The rod of a wastegate actuator is joined to the lever that it pulls, and the same joint must set the spring's preload. Measure from the lever pin's axis.

- Pin: 6 mm across. Between the lever's face and the retaining clip there are 5.8 mm. The rod's centre line runs 3 mm from the lever's face.
- Lever: beside the rod it reaches 8 mm from the pin's axis. It swings 32 degrees.
- Rod: 6 mm steel with an M6 thread 26 mm long. Its tip is nominally 20 mm from the pin's axis, and we want to shorten the whole by 3 mm if needed. A locknut, 10 mm across flats and 3 mm thick, will hold the setting.

The pull is 174 N at most. The joint sits in the open beside a hot turbine housing, in spray and salt. We need 20,000 a year.

Salt and heat would soon spoil plating on a moving joint, so I choose 304 stainless steel. An eye on a round shank suits investment casting; only the eye's hole and the thread are machined.

The eye is 5 mm thick, which leaves 0.8 mm between lever and clip, and its 6.2 mm hole turns freely on the pin. It is 15 mm wide, so 174 N over 2 x 4.4 x 5 mm gives only 4 MPa; the size is for casting and handling.

The shank is 10 mm across, to match the locknut, and so is wider than the 3 mm to the lever's face allows. It therefore begins slim, 9 mm from the pin and past the lever's edge, and reaches full size at 13 mm. It ends at 34 mm, where the rod has 14 mm of thread in it. The M6 thread is 17 mm deep, which gives the 3 mm of shortening.

The model, in FreeCAD:

```python
"""Rod end."""

import FreeCAD as App
import Part
from FreeCAD import Vector

PITCH = 1
EYE_T = 5
EYE_D = 6.2
ROD_D = 6
END_L, END_D, ROD_ENGAGED = 34, 10, 14


def turned(points):
    """The outline (r, z), revolved about z."""
    outline = [Vector(r, 0, z) for r, z in points]
    face = Part.Face(Part.makePolygon(outline + outline[:1]))
    return face.revolve(Vector(0, 0, 0), Vector(0, 0, 1), 360)


def tapped(top, d, depth):
    """A blind thread down from z = top, drilled two pitches deeper."""
    core = d - PITCH
    drilled = depth + 2 * PITCH
    return turned([
        (0, top),
        (d / 2, top),
        (d / 2, top - depth),
        (core / 2, top - depth),
        (core / 2, top - drilled),
        (0, top - drilled - 0.18 * core),
    ])


def rod_end_casting():
    shank = turned([(0, 9), (3, 9), (END_D / 2, 13), (END_D / 2, END_L), (0, END_L)])
    outline = [
        Vector(-EYE_T / 2, y, z)
        for y, z in [(-7.5, -6.5), (7.5, -6.5), (7.5, 4), (3.5, 14), (-3.5, 14), (-7.5, 4)]
    ]
    eye = Part.Face(Part.makePolygon(outline + outline[:1])).extrude(Vector(EYE_T, 0, 0))
    corners = [
        e for e in eye.Edges
        if e.BoundBox.XLength > EYE_T / 2 and e.CenterOfMass.z < 13
    ]
    eye = eye.makeFillet(6, corners)
    return shank.fuse(eye).removeSplitter()


eye_hole = Part.makeCylinder(EYE_D / 2, 2 * EYE_T, Vector(-EYE_T, 0, 0), Vector(1, 0, 0))

result = (
    rod_end_casting()
    .cut(eye_hole)
    .cut(tapped(END_L, ROD_D, ROD_ENGAGED + 3))
)
Part.show(result)
```
